Design the housing for the inner bearing of a crank-driven pinion shaft, mounted on the outside of a meat trough's end wall. The wall is 2.5 mm stainless sheet with a 48.2 mm hole. From its outer face, a 6204 bearing (47 × 14 mm, inner ring 28.6 mm across) lies between 7 and 21 mm, and the shaft ends level with the bearing's inner side. Gear and hand forces load it with up to 1.2 kN. Grease on the gear side must never reach the meat, and the trough side is scrubbed daily. Yearly need: 1,500.

Nothing passes through the wall here, so the surest barrier between grease and meat is solid metal. The boss is blind, turned from 304 bar.

Its spigot, 48 mm across and 2.5 mm long, fills the hole and ends flush with the trough's inner side, where a dressed weld closes the joint. The floor is 3.5 mm thick.

Behind the bearing a 32 mm pocket opens toward the seat as a cone. It keeps the turning inner ring and the shaft's end clear of the housing; the shaft stops 6 mm short of the floor.

The bearing seat is bored to 46.97 mm after welding, for a press fit against the step. The body is 52 mm outside, which leaves a 2.5 mm wall round the bearing.

The model, in FreeCAD:

```python
"""Pinion boss."""

import FreeCAD as App
import Part
from FreeCAD import Vector

DRIVE_T = 2.5  # the drive end plate bears the gears' forces
BEARING_D = 47
BEARING_W = 14
BEARING_SEAT = BEARING_D - 0.03  # P7, a press fit
SEAL_D = 40  # no seal sits in this blind boss; the size only sets the bore at the bearing's step
BOSS_D, BOSS_L, BOSS_BEAD = 52, 21, 1.5
BOSS_SPIGOT, BOSS_POCKET, BOSS_FLOOR = 48, 32, 3.5  # the spigot goes through the end plate; the pinion's boss is blind
BREAK = 0.5  # chamfer on turned edges


def boss_outside():
    """The lip at its root is fused into the outer bead; a second bead, dressed smooth, shuts the joint round the spigot inside the tub."""
    lip = BOSS_D + 2 * BOSS_BEAD
    return [(BOSS_D - 2 * BREAK, BOSS_L), (BOSS_D, BOSS_L - BREAK), (BOSS_D, BOSS_BEAD + BREAK), (lip, BREAK), (lip, 0), (BOSS_SPIGOT, 0), (BOSS_SPIGOT, -DRIVE_T)]


def boss_inside():
    """The bearing's seat is bored after the boss is welded to its plate."""
    step = BOSS_L - BEARING_W
    behind = [(BOSS_POCKET, step - 4), (BOSS_POCKET, BOSS_FLOOR - DRIVE_T)]
    return [(BEARING_SEAT + 2 * BREAK, BOSS_L), (BEARING_SEAT, BOSS_L - BREAK), (BEARING_SEAT, step), (SEAL_D + BREAK, step), *behind]


profile = [*boss_outside(), (0, -DRIVE_T), (0, BOSS_FLOOR - DRIVE_T), *boss_inside()[::-1]]

points = [Vector(d / 2, 0, z) for d, z in profile]
face = Part.Face(Part.makePolygon(points + points[:1]))
result = face.revolve(Vector(0, 0, 0), Vector(0, 0, 1), 360)

Part.show(result)
```
